Once a workpiece has been indexed, the dividing head's spindle must be held still for the cut. This is the inner, threaded half of a two-piece clamp under the spindle's rear journal.

- The hardened journal is 25 mm in diameter. A 16 mm bore crosses 17.5 mm below its axis and opens into the journal's bore.
- The part lies on one side of the vertical plane through the journal's axis. The other half lies opposite. The bore's blind end is 23 mm from that plane.
- An M8 screw on the bore's axis pulls the halves together with 2.6 kN. The part must take its thread and must not turn with it.
- Together the halves must hold 20 N m on the spindle.
- The journal also runs as a bearing, so it must not be marked.
- It must release when the screw is slackened, and work in oil.
- Volume: 2,000 a year.

A screw pressed straight onto the journal would mark a surface that has to run as a bearing. Instead, this half carries a hollow of the journal's own 12.5 mm radius and is pulled against it from the side.

The hollow meets the journal at about 26° from its lowest point, so it works as a wedge. With a friction of 0.1 both at the hollow and in the cross bore, 2.6 kN becomes about 2.6/(sin 26° + 0.2 cos 26°) = 4.2 kN on each half. The two hollows then hold 2 × 4,200 × 0.1 × 0.0125 = 10.5 N m. The journal is also pressed against the top of its bore, which adds about 9 N m. That makes about 20 N m with no margin, so the total has to be tested.

Brass is softer than the hardened journal and is easily turned, tapped and milled. The part is 15.95 mm in diameter, to slide in the bore, and 16 mm long, because the load acts off its axis and would tip a short piece. The M8 thread runs right through. The hollow also stops the part from turning. It starts 3 mm from the middle plane, which leaves room to close up as it wears.

The part in CadQuery (millimetres):

```python
"""Lock cotter.

Z runs along the cross bore's axis, from the vertical plane through the journal's axis.
-Y points up, toward the journal.
"""

import cadquery as cq

RUN = 0.05
JOURNAL_D = 25
LOCK_THREAD = 8
COTTER_D = 16
COTTER_L = 16
COTTER_GAP = 3
COTTER_DROP = 17.5

journal = (
    cq.Workplane("YZ", origin=(0, -COTTER_DROP, 0))
    .circle(JOURNAL_D / 2)
    .extrude(COTTER_D / 2, both=True)
)

half = (
    cq.Workplane("XY", origin=(0, 0, COTTER_GAP))
    .circle((COTTER_D - RUN) / 2)
    .extrude(COTTER_L)
    .faces(">Z")
    .edges()
    .chamfer(0.5)
    .faces(">Z")
    .workplane()
    .hole(LOCK_THREAD)
    .cut(journal)
)

result = half
```
